Sixteen of these a year carry the axle bearings of a crane trolley, one on each side of every wheel, fixed to the flank of a 150 mm wide box beam whose underside is 160 mm above the axle. With the axle as datum, each takes a bearing housing 130 mm square with a 70 mm centring pilot and four M14 bolts on a 102 mm square; on driven wheels an M14 bolt 170 mm above the axle also holds the gearmotor's torque arm. The rail's tread is 80 mm below the axle, and the piece sees about 6 kN downward and up to 2.5 kN sideways at the tread.

Side force at the tread bends the plate most where it leaves the beam, 160 + 80 = 240 mm higher: 2,500 × 240 = 600 N m. A 240 mm wide, 15 mm thick plate has 9,000 mm³ there, so it sees 67 MPa.

The plate is laser-cut from S355. It reaches 215 mm above the axle, which gives 55 mm of overlap on the beam for welding. Below, it ends at 70 mm, past the housing's edge at 65 mm yet 10 mm above the tread.

The 70 mm bore and the housing's four M14 threads are machined after welding, because two plates must line up across the wheel and weld heat would pull finished bores out of line. The torque arm's thread is cut before welding: at 170 mm it lies over the beam, and drill and tap would run into the beam's wall. Every plate gets the torque-arm hole, so one drawing serves driven and idle wheels.

The model, in OpenSCAD:

```openscad
// Trolley bearing plate.

$fn = 96;

// the trolley's housings; the bolt pattern of UCF208
bolts = 102;
pilot = 70;
below = 70;  // the plate's reach under the axle

cheek_w = 240;
cheek_top = 215;
cheek_t = 15;
torque_y = 170;

eps = 0.1;

module plate(thickness) {
    linear_extrude(thickness) children();
}

module holes(d, spots) {
    for (p = spots)
        translate([p[0], p[1], -eps]) cylinder(d = d, h = cheek_t + 2 * eps);
}

module patch(x0, x1, y0, y1) {
    translate([x0, y0]) square([x1 - x0, y1 - y0]);
}

housing_holes = [for (x = [-1, 1], y = [-1, 1]) [x * bolts / 2, y * bolts / 2]];

difference() {
    plate(cheek_t)
        offset(r = 8) offset(delta = -8)
            patch(-cheek_w / 2, cheek_w / 2, -below, cheek_top);
    holes(pilot, [[0, 0]]);
    holes(14, concat(housing_holes, [[0, torque_y]]));
}
```
